Two load rollers of 80 mm diameter run in tandem under a pallet fork, 106 mm apart on 20 mm axles, between a pair of side plates that tilt on a 20 mm pin halfway. This plate is one of the pair. The pair carries 8.5 kN and rocks constantly as the rollers cross joints and grit. From the roller pack to the arm beside it there are 11 mm for the plate, and it must stay well inside the rollers' outline so that it never scrapes the floor. The firm needs 800 a year.

All three holes lie in one line and the load is in the plate's own plane, so flat S355 cut by laser is enough. Ten millimetres fill the room and leave 1 mm to the arm.

Half the load, 4.25 kN, comes in at the middle and leaves at the axles 53 mm away, which gives 2,125 x 53 = 113 N·m. The middle is also where the largest hole sits, so the outline swells there to a 24 mm radius and tapers to 19 mm at the ends. Across the hole the stress is 113,000 / 3,420 = 33 MPa. The lower edge stays 16 mm above the floor line.

Only the middle joint turns in the plate. It gets a 23 mm hole, reamed to H7 after the laser so that it grips a pressed-in bush, which is loaded with 4,250 / (20 x 10) = 21 MPa, while the axles sit straight in reamed 20 mm holes. Tumbling takes off the burrs before zinc plating.

CAD program (FreeCAD, mm):

```python
"""Bogie plate."""

import math
import FreeCAD as App
import Part
from FreeCAD import Vector


def sin(angle):
    return math.sin(math.radians(angle))


def cos(angle):
    return math.cos(math.radians(angle))


PIN_D = 20
BUSH_D = 23
ROLLER_PITCH = 106
BOGIE_T = 10


def polar(r, angle, y=0):
    return Vector(-BOGIE_T / 2, y + r * cos(angle), r * sin(angle))


def drill(d, y=0, start=-25, end=25):
    return Part.makeCylinder(d / 2, end - start, Vector(start, y, 0), Vector(1, 0, 0))


def make_bogie_plate():
    u = ROLLER_PITCH / 2
    lean = math.degrees(math.asin((24 - 19) / u))

    # centre y, radius, start angle and end angle of each arc, anticlockwise
    arcs = [
        (-u, 19, 90 + lean, 270 - lean),
        (0, 24, 270 - lean, 270 + lean),
        (u, 19, -90 + lean, 90 - lean),
        (0, 24, 90 - lean, 90 + lean),
    ]
    turns = [[polar(r, a, y) for a in (start, (start + end) / 2, end)] for y, r, start, end in arcs]
    edges = []
    for turn, after in zip(turns, turns[1:] + turns[:1]):
        edges.append(Part.Arc(*turn).toShape())
        edges.append(Part.LineSegment(turn[-1], after[0]).toShape())

    plate = Part.Face(Part.Wire(edges)).extrude(Vector(BOGIE_T, 0, 0))
    return plate.cut([drill(BUSH_D), drill(PIN_D, -u), drill(PIN_D, u)])


result = make_bogie_plate()
Part.show(result)
```
